We need the piece that carries both fingers of a miniature gripper and fixes them to its aluminium body. Datum: centre of the body's 20 × 10 mm front face; y rearwards, x across, z up.

The body offers a recess underneath, 18.4 mm wide, 6.55 mm long and 2 mm deep, with rear corners of 1.3 mm radius, M2 threads at x ±7.3, y 4.3, and two 2 mm dowels at x ±2.4, z 3, standing out 0.9 mm. Just above the recess the front face is cut back 0.5 mm, up to z −2.4 and 18.8 mm wide, which leaves room for a root fillet. Driving levers pivot at x ±5.25, y 2.2, on 2 mm shafts that slip in from the recess and must be kept from dropping out. Their arms, under 1.9 mm thick, swing up to 13.5° each way and reach forward to the fingers.

Each finger's foot is 4 mm wide in z, starts at y −1.7 and slides 2.05 mm along x on two rows of 1.2 mm balls at y −2.75, z ±2.025.

A finger may see 14 N at its tip, at y −18.2, and a 50 N knock in z at y −24. Make 5,000 a year.

Rolling balls under a tip load need hard, true tracks, so this is 440C, milled from flat bar, hardened to 58 HRC and ground.

A channel 4.1 mm wide and 2.4 mm deep runs right across, and so do the tracks, letting the wheel run out at both ends. The tracks are gothic arches of 0.65 mm radius that touch each ball at 45°, with a 0.4 mm relief slit at the root.

A skirt fills the body's recess and keeps the lever shafts in. At 2 mm thick its root sees 50 × 24/(18.3 × 2²/6) = 98 MPa in the knock, and a 0.4 mm fillet eases the corner. The countersinks sit 0.05 mm ahead of their threads, so the screws draw the guide onto its seat.

The dowel slots are 2.06 mm wide but longer in z: dowels set the guide sideways, the skirt its height. Two 4.4 × 2.2 mm windows pass the lever arms.

CAD program (build123d, mm):

```python
"""Guide."""

from math import sqrt
from build123d import *

WIDTH = 20
HEIGHT = 10
M2 = 2
M1_6 = 1.6
FLAT_HEAD, CLEAR_HOLE = {M2: 3, M1_6: 2.35}, {M2: 2.2, M1_6: 1.7}  # countersunk heads to JCIS 10-70, holes to ISO 273 fine
GUIDE_L, CHANNEL_W, CHANNEL_DEPTH = 4, 4.1, 2.4
FLOOR_Y = CHANNEL_DEPTH - GUIDE_L
SKIRT_W = 18.3
SKIRT_L = 6.5
SKIRT_T = 2
SKIRT_R = 1.3
SKIRT_Z = SKIRT_T - HEIGHT / 2
ROOT_R = 0.4
SKIRT_SCREW_X = 7.3
SKIRT_SCREW_Y = 4.3
SKIRT_SINK = 0.1
SKIRT_DRAW = 0.05  # the countersinks lie ahead of their threads and draw the guide onto its seat
WINDOW_L, WINDOW_W = 4.4, 2.2
DOWEL_X = 2.4
DOWEL_Z = 3
DOWEL_HOLE = 1.2
DOWEL_SLOT, DOWEL_SLOT_W = 0.2, 2.06  # the dowels set the guide sideways only, and the skirt sets its height
BALL_D = 1.2
TRACK_Y = -2.75
TRACK_R = 0.65  # gothic-arch tracks, which touch each ball at 45 degrees and run right through
RELIEF_SPAN = 6
RELIEF_W = 0.4
FINGER = 4
OPEN_GAP = 12
TRAVEL = 2
FOOT_L = 7.5
FOOT_X = OPEN_GAP / 2 + FINGER - FOOT_L / 2
TRACK_Z = (FINGER + CHANNEL_W) / 4
PIVOT_X = FOOT_X - TRAVEL / 2
SIDES = (1, -1)


def facing(way, points):
    """Places on a face whose outward normal is way."""
    return Locations(*[Plane(point, z_dir=way) for point in points])


def track_outline():
    """Section of a ball track: half lies in the guide and half in a finger."""
    offset = (TRACK_R - BALL_D / 2) / sqrt(2)
    with BuildSketch() as outline:
        Rectangle(2 * TRACK_R, 2 * TRACK_R)
        for x in SIDES:
            for y in SIDES:
                with Locations((x * offset, y * offset)):
                    Circle(TRACK_R, mode=Mode.INTERSECT)
    return outline.sketch


def skirt_outline(gap=0):
    with BuildSketch() as outline:
        Rectangle(SKIRT_W + 2 * gap, SKIRT_L + gap, align=(Align.CENTER, Align.MIN))
        fillet(outline.vertices().group_by(Axis.Y)[-1], SKIRT_R)
    return outline.sketch


with BuildPart() as guide:
    with BuildSketch(Plane.YZ):
        Rectangle(GUIDE_L, HEIGHT, align=(Align.MAX, Align.CENTER))
        with Locations((FLOOR_Y, 0)):
            Rectangle(CHANNEL_DEPTH, CHANNEL_W, align=(Align.MAX, Align.CENTER), mode=Mode.SUBTRACT)
        with Locations(*[(TRACK_Y, s * TRACK_Z) for s in SIDES]):
            add(track_outline(), mode=Mode.SUBTRACT)
        with Locations((TRACK_Y, 0)):
            Rectangle(RELIEF_W, RELIEF_SPAN, mode=Mode.SUBTRACT)
    extrude(amount=WIDTH / 2, both=True)
    with BuildSketch(Plane.XY.offset(-HEIGHT / 2)):
        add(skirt_outline())
    extrude(amount=SKIRT_T)
    fillet(guide.edges().sort_by_distance((0, 0, SKIRT_Z))[0], ROOT_R)
    with BuildSketch(Plane.XZ):
        with GridLocations(2 * PIVOT_X, 0, 2, 1):
            SlotOverall(WINDOW_L, WINDOW_W)
    extrude(amount=-FLOOR_Y, mode=Mode.SUBTRACT)
    with BuildSketch(Plane.XZ):
        with Locations(*[(s * DOWEL_X, DOWEL_Z) for s in SIDES]):
            SlotCenterToCenter(DOWEL_SLOT, DOWEL_SLOT_W, rotation=90)
    extrude(amount=DOWEL_HOLE, mode=Mode.SUBTRACT)
    with facing((0, 0, -1), [(s * SKIRT_SCREW_X, SKIRT_SCREW_Y - SKIRT_DRAW, -HEIGHT / 2) for s in SIDES]):
        CounterSinkHole(CLEAR_HOLE[M2] / 2, FLAT_HEAD[M2] / 2 + SKIRT_SINK, SKIRT_T, 90)

result = guide.part
```
